The forearm of a robot is rolled by a motor set beside a hollow reducer. This gear takes the drive from the motor's pinion to the reducer's input.
- Pinion: module 1, 35 teeth, 20° pressure angle, 12 mm face, hardened. Its axis is 60 mm from the reducer's.
- Reducer input: a 38 mm pilot, and a flange of 58 with six M4 threads on a 48 circle. Wires pass through its middle.
- Room: a bore of 100 mm, and 16 mm from the flange's face to the housing's wall, screw heads included.
- The motor gives 1.27 N m, three times that at peak, and the gear turns at up to about 1,230 rpm, reversing often, in grease.
- Play at the teeth shows up at the welding head, so keep it small.
- 800 a year.

Centre distance and pinion fix the tooth count: 2 × 60 − 35 = 85 teeth at module 1. The tip diameter is 87, well inside the 100 mm bore.

At peak the wheel carries 3 × 1.27 × 85 / 35 = 9.3 N m, which is 9,300 / 42.5 = 219 N on a tooth. Over a 10 mm face that bends the tooth with only about 50 MPa. Wear under constant reversing matters more than strength, so the wheel is 42CrMo4, hobbed and then hardened like its pinion. The pinion's wider face covers it even if the two sit slightly apart.

It is a plain disc, 10 thick. The M4 heads stand 4 mm proud and still leave 2 mm to the wall, so no recess is needed. The 38 mm bore is ground after hardening, because it alone centres the teeth; the screws pass through 4.5 mm holes. Each tooth is thinned by 0.06 mm, enough to keep the pair from binding.

The part in CadQuery (millimetres):

```python
"""J4 wheel."""

import math
import cadquery as cq


def polar(r, angle, x=0, y=0):
    return x + r * math.cos(math.radians(angle)), y + r * math.sin(math.radians(angle))


J4_MODULE = 1
J4_WHEEL = 85
J4_WIDTH = 10
J4_WHEEL_BORE = 38
BORE_LEAD = 0.5
BOLT_CIRCLE = 48
BOLT_COUNT = 6
BOLT_CLEARANCE = 4.5  # M4


def gear(module, teeth, width):
    """An involute spur gear of 20 degrees with a tooth on +x and a backlash of 0.06 module."""
    pitch = module * teeth / 2
    base = pitch * math.cos(math.radians(20))
    involute = lambda r: math.tan(math.acos(min(base / r, 1))) - math.acos(min(base / r, 1))
    half = lambda r: math.degrees((math.pi / 2 - 0.06) * module / 2 / pitch + involute(pitch) - involute(r))
    radii = (pitch - 1.25 * module, pitch, pitch + module)
    profile = cq.Workplane("XY")
    for k in range(teeth):
        up, down = ([polar(r, 360 * k / teeth + side * half(r)) for r in radii] for side in (-1, 1))
        profile = profile.lineTo(*up[0]) if k else profile.moveTo(*up[0])
        profile = profile.threePointArc(up[1], up[2]).lineTo(*down[2]).threePointArc(down[1], down[0])
    return profile.close().extrude(width)


module = J4_MODULE
teeth = J4_WHEEL
width = J4_WIDTH
bore = J4_WHEEL_BORE

wheel = (
    gear(module, teeth, width)
    .faces(">Z").workplane(origin=(0, 0, 0))
    .hole(bore)
    # the lead of the bore, on the underside
    .edges(cq.selectors.NearestToPointSelector((0, 0, 0)))
    .chamfer(BORE_LEAD)
    .faces(">Z").workplane(origin=(0, 0, 0))
    .polarArray(BOLT_CIRCLE / 2, 0, 360, BOLT_COUNT)
    .hole(BOLT_CLEARANCE)
)

result = wheel
```
